Defrost water from a wine cooler has to be caught and dried off by the heat of the compressor. We need the vessel for it, 20,000 a year.

- It stands on the compressor's flat top, which may reach 80 °C.
- One fixing: a post in the middle of that top, 8 mm in diameter and 12 high, tapped M4 from above.
- Water drips from a 12 mm tube, 41 mm behind the post. The tube ends 25 mm above the compressor's top.
- The bay's roof is 29 mm above the compressor's top. Keep within 80 mm of the post sideways and 60 mm front and back.
- Hold at least 0.14 litre before water can reach the fixing.
- The compressor shakes; nothing may rattle or leak.

The tray should spread the water thinly over the warm top, so it is wide and shallow: 140 × 104 × 22 mm. The drip tube falls 11 mm inside its rear rim, and the rim stays 3 mm below the tube's end.

The only screw passes through the floor, which would leak. So a hollow tower rises in the middle, slips over the 12 mm post, and puts the screw hole 14 mm above the underside. Water can stand 12.5 mm deep before it gets there: about 134 cm² × 1.25 cm, or 0.17 litre. The tower's 2 mm top is clamped on the post.

Polypropylene stands the heat and the water. It is injection moulded with 1.5 mm walls, 2° of draft and 12 mm corner radii. The tower is cored from below, so its wall stays thin as well.

The model, in CadQuery:

```python
"""Drip tray, drawn upside down: the rim is on z = 0, and the underside, at z = 22, goes on the compressor's top."""

import cadquery as cq


def tray(size, height, radius, inset=0, taper=2):
    """A drafted tray's outside, or its hollow, with the rim on z = 0."""
    outline = (
        cq.Sketch()
        .rect(size[0] - 2 * inset, size[1] - 2 * inset)
        .vertices()
        .fillet(radius - inset)
    )
    return (
        cq.Workplane("XY")
        .placeSketch(outline)
        .extrude(height - inset, taper=taper)
        .edges(">Z")
        .fillet(2.8 - inset)
    )


TRAY, TRAY_H, POST_H = (140, 104), 22, 12

# a tower keeps the screw hole above the water
tower = cq.Solid.makeCone(6, 6.5, POST_H + 2, pnt=cq.Vector(0, 0, TRAY_H - POST_H - 2))
recess = cq.Solid.makeCone(4.3, 4.8, POST_H, pnt=cq.Vector(0, 0, TRAY_H - POST_H))
screw_hole = cq.Workplane("XY").circle(2.25).extrude(TRAY_H)

result = (
    tray(TRAY, TRAY_H, 12)
    .cut(tray(TRAY, TRAY_H, 12, 1.5))
    .union(tower)
    .cut(recess)
    .cut(screw_hole)
)
```
